Design the last bone of a test hand's finger; three fingers use it, so 15 are made a year. Measure from its knuckle pin, a 3 × 18 mm coiled spring pin. The middle bone ends there in a tongue 11.6 mm wide and 13 mm round, bored 3.5 mm and cut back 55° on the bending side. The joint bends 70° and must stop when straight. A torsion spring's 0.9 mm leg, 11 mm long, points toward the tip 5.4 mm below the pin and 1.2 mm off the middle. A cap with a 1.3 mm wall slides over the fingertip: its rim lies 7 mm beyond the pin and its end 25 mm beyond. A pulling line on the cap loads the finger with up to 35 N. Cap and bone together fill a knit glove finger about 22 mm wide and 20 mm high at the knuckle.

The bone has to carry a joint at one end and fill a cap at the other, all within 30 mm. It is solid PA12, printed in powder, since its rounded tip and deep slot would need several set-ups to mill.

From 7 mm beyond the pin the tip is 1.5 mm slimmer all round. That takes the cap's 1.3 mm wall with 0.2 mm of play, and keeps the finger's outline even.

The fork has a 12.2 mm slot, giving the tongue 0.3 mm a side. Its cheeks are printed with a 2.95 mm pilot and drilled to 3 mm, so they grip the spring pin. A 1.8 mm hole takes the spring's leg.

On the bending side the fork leans back only 25°. The bone is about 9 mm high there, so a 45° cut would reach 9 mm back, under the cap's rim; 25° reaches 4 mm. With the tongue's 55° the joint has 80° of room for its 70°. Below the pin a square face butts against the middle bone and stops the finger straight.

The part in build123d (millimetres):

```python
"""Finger end phalanx. The origin is the finger's base knuckle: this bone's pin lies along Y at x = -49, z = 0, with the tip toward -X and the bending side toward +Z."""

import functools
import math
from bisect import bisect
from itertools import accumulate
from build123d import *

KNIT = 1  # thickness of the glove
WRIST_Z, WRIST_A, WRIST_B = 24, 30, 21  # height and half axes of a size 8 wrist, 161 round
WRIST_END = 93
WRIST = (-WRIST_A, WRIST_A, WRIST_Z - WRIST_B, WRIST_Z + WRIST_B, (2, 2), WRIST_Z)
SKINS = {
    "Finger": ([(-75, -10, 10, -10, 10), (-42, -12, 12, -12, 10), (-24, -12, 12, -12, 10), (-6, -12, 12, -12, 11), (10, -12, 12, -12, 12), (22, -11, 12, -11, 13), (40, -5, 10, -9, 11)], (15, "dome"), None),
    "Little": ([(-66, -10, 10, -9, 9), (-30, -11, 11, -11, 9), (-6, -11, 11, -11, 10), (12, -12, 10, -11, 11), (36, -17, -4, -1, 11)], (13, "dome"), None),
    "Thumb": ([(-61, -11, 11, -9, 11), (-32, -13, 13, -12, 12), (-16, -14, 13, -14, 12), (0, -13, 13, -14, 11), (10, -12, 14, -15, 10), (22, -10, 14, -16, 7), (31, -8, 14, -17, 4), (42, -4, 25, -19, -5), (54, 3, 28, -18, -9)], (14, "dome"), (7, "dome")),
    "Ball": ([(-24, -44, -26, 4, 19), (-14, -49, -22, 0, 23), (-4, -52, -20, 0, 26), (8, -54, -16, 0, 27), (25, -52, -14, 1, 20), (36, -61, -14, 2, 13), (48, -52, -36, 2, 8)], None, (4, "roll")),
    "Palm": ([(-32, -36, 8, 7, 23, (2.2, 3), 15), (-20, -45, 27, 3, 33, (2.2, 3), 15), (-8, -45, 33, 0, 39, (2.2, 3.5), 15), (4, -42, 44, 0, 38, (2.4, 4), 14), (16, -38, 50, 0, 39, (2.4, 4), 14),
              (29, -33, 42, 1, 42, (2.2, 3), 18), (42, *WRIST), (56, *WRIST), (WRIST_END, *WRIST)], (5, "roll"), None),
}
FINGER_KNUCKLES = {"base": 90, "middle": 100, "end": 70}  # degrees of flexion
KNUCKLES = {"Finger": FINGER_KNUCKLES, "Little": FINGER_KNUCKLES, "Thumb": {"base": 75, "end": 80}}
BONES = {"Finger": (27, 22), "Little": (23, 20), "Thumb": (32,)}  # from knuckle to knuckle
ROOT = 7
THUMB_ROOT = 2
TIP_END = {"Finger": -56, "Little": -50}  # where each thimble's rim lies, clear of the end knuckle
THIMBLE_T = 1.3
THIMBLE_PLAY = 0.2
KNUCKLE_R, KNUCKLE_GAP, TONGUE_W, TONGUE_WEB, HUB_D, SIDE_PLAY, LEAD_IN = 6.5, 0.5, 11.6, 3.8, 8.6, 0.3, 0.4
FORK_LEAN = {"base": 45, "middle": 45, "end": 25}  # the share of the flexion for which the outer bone is cut back
CREASE = 10  # degrees of room beyond full flexion, for the folded knit
PIN_D, PIN_L, PIN_BORE = 3, 18, 3.5  # ISO 8751 light coiled spring pin: sprung into the drilled fork, free in the printed tongue
PIN_PILOT, PIN_SPRUNG = 2.95, 3.04  # the fork is drawn as printed, before its 3 mm drill, and the pin as fitted: it is 3.15 to 3.35 when free
SPRING_R, SPRING_TURNS, LEG_WAY = 5.4, 5, 1.8
SPRING_WIRE = 0.9
SPRING_LEG = 11
SPRING_Y = -1.2
SPRING_W = 6.5  # wound open, so that it fills its hub
THUMB_BASE = ("Thumb", 0)
SWIVEL_AT, SWIVEL_ROLL, SWIVEL_CONE, SPIGOT_L, SWIVEL_PIN_AT, SWIVEL_RIM, SWIVEL_PLAY = (23, 2, -4), 20, 32, 15.5, 8, 9, 0.2
NOSE_D, NOSE_FROM = 4, 11  # the thumb runs on the spigot's root and on its slim nose, in PTFE grease, so that a pull on it can't lock it
SWIVEL_PIN_OFF = 3.5  # the pin passes beside the spigot's core, which bears a push on the thumb
SWIVEL = Pos(SWIVEL_AT) * Rot(X=SWIVEL_ROLL) * Rot(Z=90 - SWIVEL_CONE)
THUMB_WIRE = 0.6
THUMB_LEG = 7
THUMB_SPRING_Y = 1
THUMB_SPRING_W = SPRING_TURNS * (THUMB_WIRE + 0.05)
UP = (Align.CENTER, Align.CENTER, Align.MIN)


def section(x, y0, y1, z0, z1, n, mid):
    """The outline across X at x: y0 to y1 wide at height mid, z0 to z1 high; n (above, below) is 2 for an ellipse, more for a fuller one."""
    y, half, edges = (y0 + y1) / 2, (y1 - y0) / 2, []
    for high, power in zip((z1 - mid, z0 - mid), n):
        turns = [k * math.pi / 400 for k in range(401)]
        rise = [abs(math.sin(t)) ** (2 / power) if 0 < k < 400 else 0 for k, t in enumerate(turns)]
        fine = [Vector(x, y + half * math.copysign(abs(math.cos(t)) ** (2 / power), math.cos(t)), mid + high * r) for t, r in zip(turns, rise)]
        run = [0, *accumulate((b - a).length for a, b in zip(fine, fine[1:]))]
        spots = [(bisect(run, s := run[-1] * k / 12) - 1, s) for k in range(1, 12)]
        points = [fine[0], *(fine[i] + (fine[i + 1] - fine[i]) * ((s - run[i]) / (run[i + 1] - run[i])) for i, s in spots), fine[-1]]
        ways = [Vector(0, 0, way * high).normalized() * (run[-1] / 12) for way in (1, -1)]
        edges.append(Edge.make_spline(points, ways, parameters=list(range(13)), scale=False))
    return Wire(edges)


def rounded(row, depth, how):
    """Rows that close an end over depth, as a "dome" or as a "roll" about Y."""
    x, y0, y1, z0, z1, n, mid = row
    y, out = (y0 + y1) / 2, []
    for f in (0.12, 0.2, 0.3, 0.4, 0.5, 0.6, 0.7, 0.8, 0.87, 0.93, 0.98):
        fy = f if how == "dome" else 0.7 + 0.3 * f
        out.append((x + depth * (1 - math.sqrt(1 - f * f)), y + (y0 - y) * fy, y + (y1 - y) * fy, mid + (z0 - mid) * f, mid + (z1 - mid) * f, n, mid))
    return out


def even(rows, count=32):
    """Rows at even steps, on curves that pass through the given ones without overshooting them."""
    flat = [(*r[:5], *r[5], r[6]) for r in rows]
    steps = [math.hypot(b[0] - a[0], max(abs(v - u) for u, v in zip(a[1:5], b[1:5]))) for a, b in zip(flat, flat[1:])]
    rates = [[(v - u) / h for u, v in zip(a, b)] for a, b, h in zip(flat, flat[1:], steps)]
    slopes = [rates[0], *([2 * p * q / (p + q) if p * q > 0 else 0 for p, q in zip(a, b)] for a, b in zip(rates, rates[1:])), rates[-1]]
    out = []
    for i in range(count):
        s, k = i * sum(steps) / (count - 1), 0
        while k < len(steps) - 1 and s > steps[k]:
            s, k = s - steps[k], k + 1
        t, h = s / steps[k], steps[k]
        r = [(1 + 2 * t) * (1 - t) ** 2 * a + t * (1 - t) ** 2 * h * p + t * t * (3 - 2 * t) * b + t * t * (t - 1) * h * q for a, b, p, q in zip(flat[k], flat[k + 1], slopes[k], slopes[k + 1])]
        out.append((*r[:5], (r[5], r[6]), r[7]))
    return out


@functools.cache
def skin(name, wall=0):
    """The smooth solid through the rows of that skin, a wall further in (further out, if negative)."""
    rows, start, end = SKINS[name]
    rows = [r if len(r) > 5 else (*r, (2.1, 2.1), (r[3] + r[4]) / 2) for r in rows]
    near = [(rows[max(k - 1, 0)], rows[min(k + 1, len(rows) - 1)]) for k in range(len(rows))]
    rows = [(r[0], *(r[i] + wall * math.hypot(1, (b[i] - a[i]) / (b[0] - a[0]) * (r[1:] != WRIST)) * (1 if i % 2 else -1) for i in range(1, 5)), *r[5:]) for r, (a, b) in zip(rows, near)]
    for way, how in ((1, start), (-1, end)):
        first, rest = (rows[0], rows[1:]) if way > 0 else (rows[-1], rows[-2::-1])
        first = (first[0] + way * wall, *first[1:])
        rows = ((rounded(first, way * max(how[0] - wall, 2), how[1]) if how else [first]) + rest)[::way]
    return Solid.make_loft([section(*r) for r in even(rows)])


def between(shape, x0, x1):
    """What lies of the shape from x0 to x1."""
    return (shape & Pos(x0, 0, 0) * Solid.make_box(x1 - x0, 400, 400, Plane((0, -200, -200)))).solid()


def at_root(kind, shape, reach, keep):
    """What lies of a digit's shape beyond (Keep.TOP) or behind (Keep.BOTTOM) a cut at its base, moved toward the tip by reach; the thumb's cut is square to its swivel."""
    cut = Plane(SWIVEL * Pos(Y=-THUMB_ROOT) * Rot(X=-90)) if kind == "Thumb" else Plane((ROOT, 0, 0), z_dir=(-1, 0, 0))
    return shape.split(cut.offset(reach), keep=keep).solid()


def knuckle_place(kind, k):
    """Knuckle k in its digit's frame: its axis along Y, the fingertip toward -X, bending toward +Z."""
    return SWIVEL if (kind, k) == THUMB_BASE else Pos(-sum(BONES[kind][:k]), 0, 0)


def pin_place(kind, k):
    """The middle of that knuckle's pin, which lies along Y; the swivel's lies square to its axis, and beside it."""
    return SWIVEL * Pos(-SWIVEL_PIN_OFF, SWIVEL_PIN_AT) * Rot(X=90) if (kind, k) == THUMB_BASE else knuckle_place(kind, k)


def pin_hole(reach=17):
    """Pilot hole along Y for a spring pin, with a lead-in at each end."""
    with BuildPart() as part:
        Cylinder(PIN_PILOT / 2, 2 * reach, rotation=(90, 0, 0))
        for side in (-1, 1):
            with Locations(Plane((0, side * PIN_L / 2, 0), z_dir=(0, side, 0))):
                with Locations((0, 0, -LEAD_IN)):
                    Cone(PIN_PILOT / 2, PIN_D / 2 + LEAD_IN, LEAD_IN, align=UP)
                Cylinder(PIN_D / 2 + LEAD_IN, reach - PIN_L / 2, align=UP)
    return part.part


@functools.cache
def knuckle_relief(kind, knuckle, fork):
    """What is cut from a finger's end to leave a fork or a tongue. Below the pin the two butt, and so stop the finger when it is straight."""
    far, way, wide, hole = 16, 1 if fork else -1, 17, pin_hole()
    lean = far * math.tan(math.radians(FORK_LEAN[knuckle] if fork else KNUCKLES[kind][knuckle] - FORK_LEAN[knuckle] + CREASE))
    with BuildPart() as part:
        with BuildSketch(Plane.XZ):
            with BuildLine():
                Polyline((0, 0), (0, -far), (way * far, -far), (way * far, far), (-way * lean, far), close=True)
            make_face()
        extrude(amount=wide, both=True)
        if fork:
            Cylinder(KNUCKLE_R, 2 * wide, rotation=(90, 0, 0), mode=Mode.SUBTRACT)
            Cylinder(KNUCKLE_R + KNUCKLE_GAP, TONGUE_W + 2 * SIDE_PLAY, rotation=(90, 0, 0))
            add(hole)
            with Locations(Plane((0, SPRING_Y, -SPRING_R + (LEG_WAY - SPRING_WIRE) / 2), z_dir=(-1, 0, 0))):  # hole for the spring's outer leg
                Cylinder(LEG_WAY / 2, SPRING_LEG + 1, align=UP)
        else:
            Cylinder(KNUCKLE_R + KNUCKLE_GAP, 2 * wide, rotation=(90, 0, 0))
            with Locations(Plane((0, -TONGUE_W / 2, 0), z_dir=(0, 1, 0))):
                Cylinder(KNUCKLE_R, TONGUE_WEB, align=UP, mode=Mode.SUBTRACT)
                Cylinder(HUB_D / 2, TONGUE_W, align=UP, mode=Mode.SUBTRACT)
            with BuildSketch(Plane.XZ.offset(TONGUE_W / 2)):  # root of the tongue
                with BuildLine():
                    Polyline((0, 0), (0, -KNUCKLE_R), (2 * KNUCKLE_R, -2 * KNUCKLE_R), (lean, far), close=True)
                make_face()
            extrude(amount=-TONGUE_WEB, mode=Mode.SUBTRACT)
            Cylinder(PIN_BORE / 2, 2 * wide, rotation=(90, 0, 0))
    return part.part


def leg_slot():
    """Side slot for the spring's inner leg, which bears on its floor."""
    return Solid.make_box(SPRING_LEG + 1, 9, LEG_WAY, Plane((0, SPRING_Y + SPRING_W - SPRING_WIRE, -SPRING_R - SPRING_WIRE / 2)))


@functools.cache
def swivel_relief(socket):
    """What is cut from the thumb to leave the swivel's socket, or from its root to leave the spigot. The pin runs in a groove in the spigot's side, which keeps the thumb on and stops it both ways."""
    far, hub, room, hole = 30, HUB_D / 2, SPRING_R + 1, pin_hole()
    nose, cone_end = NOSE_D / 2, NOSE_FROM + (HUB_D - NOSE_D) / 2
    bore, coil_top, coil_end = hub + SWIVEL_PLAY, THUMB_SPRING_Y + THUMB_WIRE, THUMB_SPRING_Y - THUMB_SPRING_W - THUMB_WIRE
    with BuildPart() as part:
        with BuildSketch():
            with BuildLine():
                if socket:
                    Polyline((0, -far), (far, -far), (far, far - SWIVEL_RIM), (SWIVEL_RIM, SWIVEL_PLAY), (room, SWIVEL_PLAY), (room, coil_top), (bore + LEAD_IN, coil_top), (bore, coil_top + LEAD_IN),
                             (bore, NOSE_FROM + LEAD_IN), (nose + SWIVEL_PLAY, cone_end + LEAD_IN), (nose + SWIVEL_PLAY, SPIGOT_L + LEAD_IN), (0, SPIGOT_L + LEAD_IN), close=True)
                else:
                    Polyline((0, far), (far, far), (far, 0), (room, 0), (room, coil_end), (hub, coil_end), (hub, NOSE_FROM), (nose, cone_end),
                             (nose, SPIGOT_L - LEAD_IN), (nose - LEAD_IN, SPIGOT_L), (0, SPIGOT_L), close=True)
            make_face()
        revolve(axis=Axis.Y)
        with Locations((0, 0, -SPRING_R - THUMB_WIRE / 2)):  # groove for the spring's leg
            if socket:
                Box(THUMB_LEG + 1, coil_top, 2 * THUMB_WIRE, align=(Align.MAX, Align.MIN, Align.MIN))
            else:
                Box(THUMB_LEG + 1, -coil_end, 2 * THUMB_WIRE, align=(Align.MIN, Align.MAX, Align.MIN))
        if socket:
            add(SWIVEL.inverse() * pin_place(*THUMB_BASE) * hole)
        else:
            with Locations(*[Pos(Y=SWIVEL_PIN_AT) * Rot(Y=k / 3 * KNUCKLES["Thumb"]["base"]) * Pos(X=PIN_SPRUNG / 2 - SWIVEL_PIN_OFF + play) for k, play in enumerate((0, SWIVEL_PLAY, SWIVEL_PLAY, 0))]):
                Box(HUB_D, PIN_BORE, 2 * HUB_D, align=(Align.MAX, Align.CENTER, Align.CENTER))
    return part.part


def relief(kind, k, outer):
    """The cut at knuckle k, in the bone beyond it or in the one behind it."""
    return knuckle_place(kind, k) * (swivel_relief(outer) if (kind, k) == THUMB_BASE else knuckle_relief(kind, list(KNUCKLES[kind])[k], outer))


kind = "Finger"
k = 2

here, last = -sum(BONES[kind][:k]), k == len(BONES[kind])
outer = here - BONES[kind][k] - KNUCKLE_R - 1 if not last else TIP_END.get(kind, -100)
with BuildPart() as part:
    if (kind, k) == THUMB_BASE:
        add(at_root(kind, between(skin(kind, KNIT), outer, 100), -1, Keep.TOP))
    else:
        add(between(skin(kind, KNIT), outer, here + KNUCKLE_R + 1))
    if last and kind in TIP_END:
        add(between(skin(kind, KNIT + THIMBLE_T + THIMBLE_PLAY), -100, outer + 1))
    add(relief(kind, k, True), mode=Mode.SUBTRACT)
    if not last:
        add(relief(kind, k + 1, False), mode=Mode.SUBTRACT)
        add(knuckle_place(kind, k + 1) * leg_slot(), mode=Mode.SUBTRACT)

result = part.part
```
